- Joins one outer pole of a 400 A main breaker to the phase C bar, passing in front of the phase B bar.
- Datum: front face of the upright bars, on the middle of phase B; x to the right, z forward.
- Phase C bar: x 76.6 to 126.6, with M6 threads at x 92.1 and 111.1, level with the pole.
- Breaker terminal: its underside at z 39.5, with a 9 mm hole at x -22. The M8 screw comes from the front, and nobody can reach behind.
- The breaker's case leaves a slot 36.6 mm wide for the strap.
- Phase B bar: x -25 to 25. Bare phases need 25.4 mm of air. The next pole's strap, 35 mm wide, runs 63.5 mm away, centre to centre.
- 400 A continuous, room at 40 °C. Copper above 1.55 A/mm² needs a heating test.
- Yearly need: 1,000.

This strap must cross a live bar of another phase, so clearance shapes it. From its foot on phase C it climbs at 60° and then runs level to the terminal. The slope passes the edge of the phase B bar at about 30 mm, and the level part lies 33.5 mm in front of it.

The pad has a 10.5 mm hole for a self-clinching M8 nut, since no spanner gets behind it. The nut stands 5.5 mm high and still leaves 28 mm to the bar. The foot takes two M6 screws, which also stop it turning.

At 35 mm wide, the strap fits the case's slot and keeps 28.5 mm to the next one. With 6 mm of thickness it runs at 400 / 210 = 1.9 A/mm², above the limit that needs no test, so its heating must be tested.

For 1,000 a year I bend it from flat copper bar, drill it in a jig and tin it. A die wouldn't pay.

The model, in CadQuery:

```python
"""Main strap C."""

from math import radians, tan
import cadquery as cq

CLEAR = 7
CLINCH_8 = 10.5
BAR_W = 50
BUS_Y = 157.5
PHASE_PITCH = 101.6
STRAP_HOLE_X = (92.1, 111.1)  # the inner one 3.625 in from phase B
HEAVY_T, HEAVY_R = 6, 7.5  # thickness and inside bend radius
MAIN_X = -151
MAIN_Y = 126
FLOOR = 8
LINE_BOLT_X = 129
MAIN_STRAP_W = 35
MAIN_STRAP_KNEE = 62
MAIN_STRAP_SLOPE = 60
MAIN_STRAP_END = 13

high = BUS_Y - MAIN_Y + FLOOR
run = (high - HEAVY_T) / tan(radians(MAIN_STRAP_SLOPE))
miter = HEAVY_T / 2 * tan(radians(MAIN_STRAP_SLOPE / 2))

foot_end = PHASE_PITCH + BAR_W / 2
pad_end = MAIN_X + LINE_BOLT_X - MAIN_STRAP_END

# corners of the lower and the upper bend, each on the underside and on top
lower_outer = (MAIN_STRAP_KNEE - miter, 0)
lower_inner = (MAIN_STRAP_KNEE + miter, HEAVY_T)
upper_inner = (MAIN_STRAP_KNEE - run - miter, high - HEAVY_T)
upper_outer = (MAIN_STRAP_KNEE - run + miter, high)

strap = (
    cq.Workplane("XZ")
    .polyline([
        (foot_end, 0), lower_outer, upper_inner, (pad_end, high - HEAVY_T),
        (pad_end, high), upper_outer, lower_inner, (foot_end, HEAVY_T),
    ])
    .close()
    .extrude(MAIN_STRAP_W / 2, both=True)
)

for (x, z), r in (
    (lower_inner, HEAVY_R),
    (upper_inner, HEAVY_R),
    (lower_outer, HEAVY_R + HEAVY_T),
    (upper_outer, HEAVY_R + HEAVY_T),
):
    strap = strap.edges(cq.selectors.NearestToPointSelector((x, 0, z))).fillet(r)

result = (
    strap.copyWorkplane(cq.Workplane("XY", origin=(0, 0, high)))
    .pushPoints([(x, 0) for x in STRAP_HOLE_X])
    .hole(CLEAR)
    .pushPoints([(MAIN_X + LINE_BOLT_X, 0)])
    .hole(CLINCH_8)
)
```
